- Job: joins a foot to the underside of a robot's base plate and spreads the foot's load into it.
- Heights from the floor: top of the foot's upright at 95 mm, underside of the base plate at 105 mm.
- The upright is 80 mm long and 10 mm thick. Its outer face is flush with the base plate's edge.
- The base plate is 20 mm steel, flat and clear for at least 100 mm inward from that edge.
- The foot brings 2 kN upward and a bending moment of 109 N m that tries to peel the joint open.
- The robot stays anchored indoors and is moved between sites.
- Quantity: 1,200 a year.

The two heights leave exactly 10 mm, so flat bar of that thickness fits without machining. It is S235, which welds readily to foot and base plate, and each pad is a single saw cut.

The width of 80 mm matches the upright, so a weld can run the full length of the joint. The free choice is how far the pad runs inward. At 70 mm the moment becomes a pair of forces of about 109 / 0.07 = 1.6 kN, one at each end of the pad. The foot's toe points outward, so the inner end is pulled, and a fillet weld along its 80 mm edge carries that easily. The outer end is pressed against the base plate and needs no weld; its flush faces leave no corner for a fillet. The joint with the upright is loaded harder, for its lever is only the upright's 10 mm: about 109 / 0.01 = 10.9 kN pulls at the fillet weld along the upright's inner face. With 5 mm legs, and so a throat of 3.5 mm, that weld sees 10,900 / (80 x 3.5) = 39 MPa, which S235 bears well. If the pad had to bend alone, its stress would be 109,000 / 1,333 = 82 MPa.

It has no holes, so it fits any corner and either way up.

The model, in CadQuery:

```python
"""Foot pad. z = 0 is its underside, 95 mm above the floor; y = 0 is its outer edge, flush with the base plate's, and -y runs inward."""

import cadquery as cq

FOOT_W = 80
FOOT_T = 10
FOOT_PAD_L = 70

pad = (
    cq.Workplane("XY")
    .center(0, -FOOT_PAD_L / 2)
    .rect(FOOT_W, FOOT_PAD_L)
    .extrude(FOOT_T)
)

result = pad
```
